Design the holder that carries a robot vacuum's filters under the lid of its dust bin. The owner pulls it out to clean it, without tools. Datum: the lid's lower edge, at the middle of its filter opening.

- The opening is 99.3 × 47.1 mm with 2.6 mm corners, and narrows upward by 0.6°. Three ribs end 2.8 mm above the datum and hold the filters down.
- A tab hangs at each short end, inner face 50 mm from the middle, 1.75 mm thick. Its window is 12.6 mm wide, from 7.9 to 11.5 mm below the datum.
- Filters, from below: mesh 96.6 × 44.4 × 0.5 mm, foam 97.2 × 45 × 3, pleated pack 97.2 × 45 × 9.2.
- Air flows upward with up to 1300 Pa across the filters; none may pass round them.
- Dust, hair, rinsing in water.
- 500,000 a year.

Leaks matter most here, so the tray is its own seal. I mould it in TPU, which is soft enough to squeeze into the lid and survives rinsing.

It is 100 × 47.8 mm outside and 14.3 mm high, and its upper 2.8 mm enter the opening with about 0.25 mm of squeeze on each side. Inside it measures 97 × 44.8 mm at the top, so foam and pleats are slightly tight as well. The depth of 12.8 mm takes the 12.7 mm stack.

The floor is a grid of eight windows, 21 × 19 mm, with bars a little over 2 mm wide. About three quarters of it is open, and the bars keep the mesh from sagging.

Each end has a barb 12 mm wide and 0.9 mm proud. A ramp on its upper side lets it slip past the tab; its flat underside then rests on the window's edge. The soft wall gives when the owner pulls.

The part in CadQuery (millimetres):

```python
"""Filter tray, in the robot's coordinates: x along the tray, z up. The datum, at the lid's lower edge in the middle of its filter opening, is (0, -84.1, 50)."""

import cadquery as cq

SIDES = (1, -1)  # right, left
DRAFT = 0.6
TRAY_X, TRAY_Y, TRAY_Z, TRAY_WALL = 50, (-108, -60.2), (38.5, 52.8), 1.5
TRAY_BARB_W = 12
TRAY_BARB = 0.9

MID_Y = sum(TRAY_Y) / 2


def tray_plan(grow):
    return (
        cq.Sketch()
        .rect(2 * (TRAY_X + grow), TRAY_Y[1] - TRAY_Y[0] + 2 * grow)
        .vertices()
        .fillet(3 + grow)
    )


def make_filter_tray():
    low, high = TRAY_Z
    tray = (
        cq.Workplane("XY", origin=(0, MID_Y, low))
        .placeSketch(tray_plan(0))
        .extrude(high - low, taper=DRAFT)
    )

    for s in SIDES:
        root, tip = s * (TRAY_X - 0.5), s * (TRAY_X + TRAY_BARB)
        barb = (
            cq.Workplane("XZ", origin=(0, MID_Y, 0))
            .polyline([(root, low), (tip, low), (tip, low + 0.8), (root, low + 3.3)])
            .close()
            .extrude(TRAY_BARB_W / 2, both=True)
        )
        tray = tray.union(barb)

    pocket = (
        cq.Workplane("XY", origin=(0, MID_Y, high))
        .placeSketch(tray_plan(-TRAY_WALL))
        .extrude(low + TRAY_WALL - high, taper=DRAFT)
    )

    windows = (
        cq.Sketch()
        .rarray(23.4, 2 * 10.6, 4, 2)
        .rect(21, 19)
        .reset()
        .vertices()
        .fillet(1.5)
    )
    openings = (
        cq.Workplane("XY", origin=(0, MID_Y, low + 2))
        .placeSketch(windows)
        .extrude(-3, taper=DRAFT)
    )
    return tray.cut(pocket).cut(openings)


result = make_filter_tray()
```
